An electrical module is bolted to a heat sink through the plastic feet of its housing. Plastic creeps under a bolt, so this part has to carry the clamp load past it. Heights are from the top of the metal baseplate, on the bolt's axis.

- Bolt: M6 with a 12 mm washer, tightened to 5 N·m, which presses with 4,200 N.
- Below: the baseplate, with a 6.5 mm hole on the same axis.
- Around: the plastic foot, from 0 to 3.6 mm high, moulded round this part. The washer must not touch the foot.
- An assembly pin passes through to centre the housing on the baseplate.
- The part must stay in the foot during handling and fit within 12 mm diameter.
- −40 to 125 °C, indoors.
- 200,000 a year.

A short metal tube in compression does the job. At 200,000 a year it is cold headed from brass wire, pierced and nickel plated.

The 6.8 mm bore passes the bolt with 0.8 mm to spare. With an 8.6 mm outside diameter the wall is 0.9 mm and the section 21.8 mm². The stress is 4,200 / 21.8 = 193 MPa, below the roughly 300 MPa at which cold-worked brass yields.

The shank is 3.6 mm long, level with the foot's top. Above it a flange of 9.2 mm diameter, 0.4 mm thick, holds the washer clear of the plastic and keeps the bush from sinking into the foot. The shank is drawn plain; a knurl rolled on it gives the plastic its grip. A 0.3 mm chamfer at the top of the bore leads in the bolt and the pin.

The model, in OpenSCAD:

```openscad
// Bush. Moulded into the foot, it takes the bolt's load to the baseplate; its knurl is drawn plain

$fn = 96;

FOOT_Z = 6.6;
BASE_T = 3;
BUSH_BORE = 6.8;
BUSH_FLANGE_D = 9.2;
BUSH_FLANGE_T = 0.4;
BUSH_CHAMFER = 0.3;
BUSH_D = 8.6;

module bush() {
    flange_z = FOOT_Z - BASE_T;
    top_z = flange_z + BUSH_FLANGE_T;

    rotate_extrude()
        polygon([
            [BUSH_BORE / 2, 0],
            [BUSH_D / 2, 0],
            [BUSH_D / 2, flange_z],
            [BUSH_FLANGE_D / 2, flange_z],
            [BUSH_FLANGE_D / 2, top_z],
            [BUSH_BORE / 2 + BUSH_CHAMFER, top_z],
            [BUSH_BORE / 2, top_z - BUSH_CHAMFER]
        ]);
}

bush();
```
